Please design the plate that closes the back of a robot arm's base and carries its connections. Measure heights from the table and widths from the centre plane.

The base is 122 wide and 126 high. Its opening is 90 wide from 23 to 69 high, and 68 wide from 58 to 119.5. A 3 mm gasket step runs round it. Threads in the base: M3 at ±42, heights 82 and 117; M4 at ±51.5, heights 25 and 57. The M4 ones also hold the main connector, whose 84 x 29 insert passes through at height 41.

Also on the plate:
- two M10 air unions at ±20, height 71
- a circuit board inside, on four 4.2 mm pressed standoffs at ±27, heights 83 and 113
- a battery cover outside, held by M3 screws at ±32, height 100; its leads plug into the board at ±8, height 100

Dust and splashes reach the outside. 150 a year.

Everything here is a hole in a flat sheet, so the plate is laser cut from 2 mm DC01 and zinc plated, with no bends. The only other work is tapping two M3 holes for the battery cover. In 2 mm they have four turns, enough for a light cover.

The outline is two overlapping rectangles, 116 x 61 below and 96 x 64 above. Both reach past the gasket step on every side, so the plate seats on metal and the step alone sets the gasket's squeeze.

The connector's M4 screws pass through 4.5 mm holes into the base. Plugging forces therefore go into the base, and the sheet is only clamped between. The cutout is 86 x 35, which leaves the insert 1 mm at each end.

The 30 x 14 window at height 100 frames both battery sockets, with room to get hold of the small plugs. The air unions sit in 10.3 mm holes. The narrowest strip, about 4 mm, is outside the screw holes.

The part in CadQuery (millimetres):

```python
"""Rear plate, lying flat: x is the width from the centre plane, y the height from the table, and the outside faces +z."""

import cadquery as cq


def pairs(*points):
    """Each point, and its twin across the first axis."""
    return [(a, side * b) for a, b in points for side in (1, -1)]


CLEARANCE = {2: 2.3, 2.5: 2.9, 3: 3.4, 4: 4.5, 5: 5.5, 8: 9}

PLATE = 2
CONNECTOR_Z, CONNECTOR_SCREWS, CONNECTOR_CUTOUT = 41, (51.5, 16), (86, 35)  # heavy-duty bulkhead housing, size 16B: 103 x 32
REAR_SCREWS = [(side * 42, z) for side in (1, -1) for z in (82, 117)]
CONNECTOR_SPOTS = [(side * CONNECTOR_SCREWS[0], CONNECTOR_Z + up * CONNECTOR_SCREWS[1]) for side in (1, -1) for up in (1, -1)]
AIR_INLETS = [(-20, 71), (20, 71)]
BOARD_Z = 98
BOARD_SCREWS = pairs((27, 15), (-27, 15))
CELL_Z = BOARD_Z + 2
CELL_WINDOW = (30, 14)
CELL_SCREWS = [(-32, 0), (32, 0)]
UNION_THREAD = 10


def rounded_block(width, height, radius, y):
    """A block as thick as the plate, with rounded corners, centred at height y."""
    return (
        cq.Workplane("XY", origin=(0, y, 0))
        .rect(width, height)
        .extrude(PLATE)
        .edges("|Z")
        .fillet(radius)
    )


plate = (
    rounded_block(116, 61, 3, 44.5)
    .union(rounded_block(96, 64, 3, 91.8))
    .cut(rounded_block(*CONNECTOR_CUTOUT, 2, CONNECTOR_Z))
    .cut(rounded_block(*CELL_WINDOW, 3, CELL_Z))
)

result = (
    plate.copyWorkplane(cq.Workplane("XY", origin=(0, 0, PLATE)))
    .pushPoints(REAR_SCREWS)
    .hole(CLEARANCE[3])
    .pushPoints(CONNECTOR_SPOTS)
    .hole(CLEARANCE[4])
    .pushPoints(AIR_INLETS)
    .hole(UNION_THREAD + 2 * 0.15)
    .pushPoints([(y, BOARD_Z + z) for y, z in BOARD_SCREWS])
    .hole(2 * 2.1)
    .pushPoints([(y, CELL_Z + z) for y, z in CELL_SCREWS])
    .hole(3)  # tapped through
)
```
